The core of a six-pole magnet rotor is stacked from sheets, 110 mm long in all. Sizes are from the shaft's axis.

- Shaft: ground to 34.04 mm, with a groove 6 mm wide whose floor lies 15.8 mm out. The core is pressed on and must not slip at 37.8 N m.
- Magnets: six round the core, each 24 mm wide with a flat underside at 23 mm, glued on. They must be held sideways while the glue sets.
- The stator sheet is stamped from M400-50A, 0.5 mm thick, and leaves a 59.6 mm disc of waste in its centre.
- Speed up to 6000 rpm.
- 2.64 million a year, so steel cost counts.

The waste disc is large enough for this sheet, which measures only 53.8 mm across its corners. So it is stamped there, in M400-50A, in the same progressive die, and uses no steel of its own.

The outline is a hexagon with flats 23 mm from the axis. Between each two flats stands a ridge 1 mm high, 2 mm wide at its foot and 3 mm at its crest. The ridges leave 24.2 mm, so a 24 mm magnet drops in and can't slide round.

The 34 mm bore is a press fit on the shaft. For safety a tab 5.8 mm wide reaches into the groove, with 0.1 mm a side. If the tabs had to carry all 37.8 N m, each would take about 10 N. The tab lies under a ridge, where the ring is thickest. Six 2.5 mm holes lie on a 20 mm radius.

CAD program (build123d, mm):

```python
"""Rotor lamination."""

import math
from build123d import *

SHEET = 0.5
POLES, CORE_FLATS, CORE_BORE = 6, 46, 34
CORE_HOLE_D, CORE_HOLE_AT, RIDGE_H = 2.5, 20, 1
TAB_W = 5.8
TAB_TIP = 16.1
MAGNET_W = 24


def polar(radius, angle):
    return radius * math.cos(math.radians(angle)), radius * math.sin(math.radians(angle))


def turned(point, angle):
    (x, y), (c, s) = point, polar(1, angle)
    return x * c - y * s, x * s + y * c


def core_outline():
    """The rotor sheet's corners: a flat for each magnet, and a ridge between each two."""
    flat, side = CORE_FLATS / 2, MAGNET_W / 2 + 0.1
    one = [(flat + RIDGE_H, -side), (flat, -side), (flat, side), (flat + RIDGE_H, side)]
    return [turned(point, 360 * k / POLES) for k in range(POLES) for point in one]


def core_bore():
    with BuildSketch() as bore:
        Circle(CORE_BORE / 2)
        with Locations((0, TAB_TIP)):
            Rectangle(TAB_W, 2, align=(Align.CENTER, Align.MIN), mode=Mode.SUBTRACT)
    return bore.sketch


with BuildPart() as sheet:
    with BuildSketch():
        Polygon(*core_outline(), align=None)
        add(core_bore(), mode=Mode.SUBTRACT)
        with PolarLocations(CORE_HOLE_AT, POLES):
            Circle(CORE_HOLE_D / 2, mode=Mode.SUBTRACT)
    extrude(amount=SHEET)

result = sheet.part
```
